Each end of a driverless vehicle has a laser scanner that looks out through its cover. This part holds the scanner to the frame.

- Datum: midway between two M5 threads in the frame's flat top, at x ±18. y points toward the vehicle's middle, z up.
- The frame's edge lies at y −30.
- Scanner: 50 × 50 mm base at z 32, centred at y −78, 170 g. M3 threads in its base at (19, −59) and (−19, −97).
- A 2 mm steel screen stands behind the scanner at the same height, from y −42 to −44, and needs a footing.
- The cover's window, at about y −77, is 86 wide and starts at z 26.
- The scan plane must stay level while driving.
- Two per vehicle, 600 a year; dry indoor use.

The scanner sits 32 mm above the frame and wholly beyond its edge, which calls for a Z: foot, upright, shelf. Folded from one 3 mm S235 strip, 60 wide, it needs two bends and no welds of its own. Steel also lets the screen be welded to the shelf.

The upright stands 4 mm inside the frame's edge, which keeps the shelf's overhang to 77 mm. Scanner and screen weigh about 3 N, and the shelf sags less than 0.1 mm under them, so the scan plane stays level.

The shelf's underside is at z 29, 3 mm above the window's lower edge; low button heads fit there. Its tip is flush with the scanner's front.

The foot is 40 long, so the M5 heads clear the bend. Only two of the scanner's corners are threaded, so the shelf has two 3.4 mm holes on the diagonal.

The model, in CadQuery:

```python
"""Scanner bracket, drawn in the vehicle's coordinates: the brief's datum lies at (0, -680, 107), with the axes the same way round."""

import cadquery as cq

CLEAR = {3: 3.4, 4: 4.5, 5: 5.5, 6: 6.6, 8: 9, 10: 11, 12: 13.5, 16: 17, 20: 20.5}
BRIDGE_T = 12
CASTOR_H = 95
CASTOR_TOP = CASTOR_H + BRIDGE_T
SCANNER_Y, SCANNER_Z, SCANNER_HOLES, SCANNER_T = 758, 139, 38, 3


def grid(xs, ys):
    return [(x, y) for x in xs for y in ys]


def pair(half, middle=0):
    return (middle + half, middle - half)


def square(w, h, x=0, y=0):
    return grid(pair(w / 2, x), pair(h / 2, y))


SCANNER_FOOT_HOLES = grid(pair(18), [-680])


def corners(*points):
    """The edges across the sheet that pass nearest to two points (y, z) of its section."""
    a, b = [cq.selectors.NearestToPointSelector((0, y, z)) for y, z in points]
    return a + b


def bore(d, length, points, z):
    return cq.Workplane("XY", origin=(0, 0, z)).pushPoints(points).circle(d / 2).extrude(length)


t, top = SCANNER_T, SCANNER_Z - SCANNER_T
bracket = (
    cq.Workplane("YZ")
    .polyline([
        (-SCANNER_Y - 25, top),
        (-706, top),
        (-706, CASTOR_TOP),
        (-666, CASTOR_TOP),
        (-666, CASTOR_TOP + t),
        (-706 + t, CASTOR_TOP + t),
        (-706 + t, SCANNER_Z),
        (-SCANNER_Y - 25, SCANNER_Z),
    ])
    .close()
    .extrude(30, both=True)
    # inside of the bends, then outside
    .edges(corners((-706, top), (-706 + t, CASTOR_TOP + t)))
    .fillet(t)
    .edges(corners((-706 + t, SCANNER_Z), (-706, CASTOR_TOP)))
    .fillet(2 * t)
    .cut(bore(CLEAR[5], t, SCANNER_FOOT_HOLES, CASTOR_TOP))
    .cut(bore(CLEAR[3], t, square(SCANNER_HOLES, SCANNER_HOLES, 0, -SCANNER_Y)[::3], top))
)

result = bracket
```
